- One of two runners on which a 47.5 kg spraying drone lands and stands.
- Two leg shoes stand on its top face, centred 152 mm either side of its middle. Each has a flat sole 62 mm long and 26 wide, with M5 threads 22 mm either side of the shoe's centre.
- A rubber foot, moulded to suit, is pushed over the last 40 mm of each end and keeps the skid off the ground. The middle of the foot's contact is 280 mm from the skid's middle.
- Overall length with feet: 650 mm at most.
- Worst load: on uneven ground two diagonal feet carry the aircraft, 233 N each.
- Wet soil, fertiliser, stones.
- 40,000 a year.

The skid is a beam that overhangs its shoes, so the section follows from the foot's load. I saw it from 25 × 8 mm flat bar in 6061-T6, 590 mm long, and anodise it against fertiliser. Bar stock needs no forming, and its flat top suits the soles.

From the outer screw to the middle of the foot is 106 mm, so 233 N gives 24.7 N m. Taking the whole 11.2 mm countersink out of the width leaves a modulus of 147 mm³ and 168 MPa, below the alloy's 240 MPa yield, even without help from the shoe.

The screws enter from below and are countersunk, so no head catches on stones. Between the shoes a slot of 176 × 12 mm saves 45 g. Even if the legs took no bending, the inner screw holes would see 188 MPa and the bar beside the slot about 165. That leaves about a quarter in hand for a hard landing, which is still to be tested. The long edges have a 1 mm radius, which helps the rubber feet slide on.

CAD program (CadQuery, mm):

```python
"""Skid."""

import cadquery as cq

SKID_W = 25
SKID_T = 8
SKID_L = 590
SKID_SLOT = (176, 12)
LEG_Y = 152
SHOE_HOLE = 22
SIDES = (1, -1)
SKID_HOLES = [(0, j * LEG_Y + s * SHOE_HOLE) for j in SIDES for s in SIDES]


def make_skid():
    return (
        cq.Workplane("XY")
        .box(SKID_W, SKID_L, SKID_T, centered=(True, True, False))
        .edges("|Y")
        .fillet(1)
        .faces("<Z")
        .workplane(origin=(0, 0, 0))
        .slot2D(*SKID_SLOT, angle=90)
        .cutThruAll()
        .faces("<Z")
        .workplane(origin=(0, 0, 0))
        .pushPoints(SKID_HOLES)
        .cskHole(2 * 2.75, 2 * 5.6, 90)
    )


result = make_skid()
```
